A snow plow's shoe hangs on a 35 mm round stem in a fixed sleeve, 48.3 mm outside and 36.3 mm inside, and when the driver pulls the locking pin to change the height, this collar must stop the 8 kg shoe from dropping out. He lifts the shoe by hand, in gloves, outdoors in salt. The corner of a bracket stands 41 mm from the stem's axis and limits the room all round; 2,000 collars are needed a year.

The collar only has to be wider than the sleeve's 36.3 mm bore and stay on the stem. A plain ring does it, laser-cut from 5 mm S355 and welded on. A clip in a groove would be a loose piece to lose in the snow, and would need the stem turned.

The hole is 35.3 mm, so the ring slides along the stem to its place and leaves a gap that the weld closes easily.

Its outside is 50 mm. That covers the sleeve's end and stands out less than 1 mm from it all round, so the driver finds no rim to lift by. A ring of 80 mm would stay 1 mm inside the bracket's corner and give him a rim of 16 mm, but if the shoe slips, 8 kg falls up to 48 mm and traps his fingers against the sleeve or the bracket. Even 60 mm would leave 6 mm for his fingertips. He lifts by the stem's end, which stands 71 mm above the ring. A hand round the stem below the ring would still be caught, so the manual must tell him to keep his hands above it.

Resting on the sleeve, the ring bears over the sleeve's whole end, so 8 kg is a trivial load. Stem and ring are zinc plated together after welding, because paint would scrape off where the stem slides.

The model, in FreeCAD:

```python
"""Stem washer. Welded on the stem, which hangs by it while its pin is out."""

import FreeCAD as App
import Part
from FreeCAD import Vector

GAP = 0.3  # play of the stem in the ring's cut hole
STEM_D = 35
STEM_WASHER_D = 50  # covers the sleeve's end, and leaves no rim for fingers
STEM_WASHER_T = 5
outside = STEM_WASHER_D
bore = STEM_D + GAP
height = STEM_WASHER_T

disc = Part.makeCylinder(outside / 2, height)
result = disc.cut(Part.makeCylinder(bore / 2, height))
Part.show(result)
```
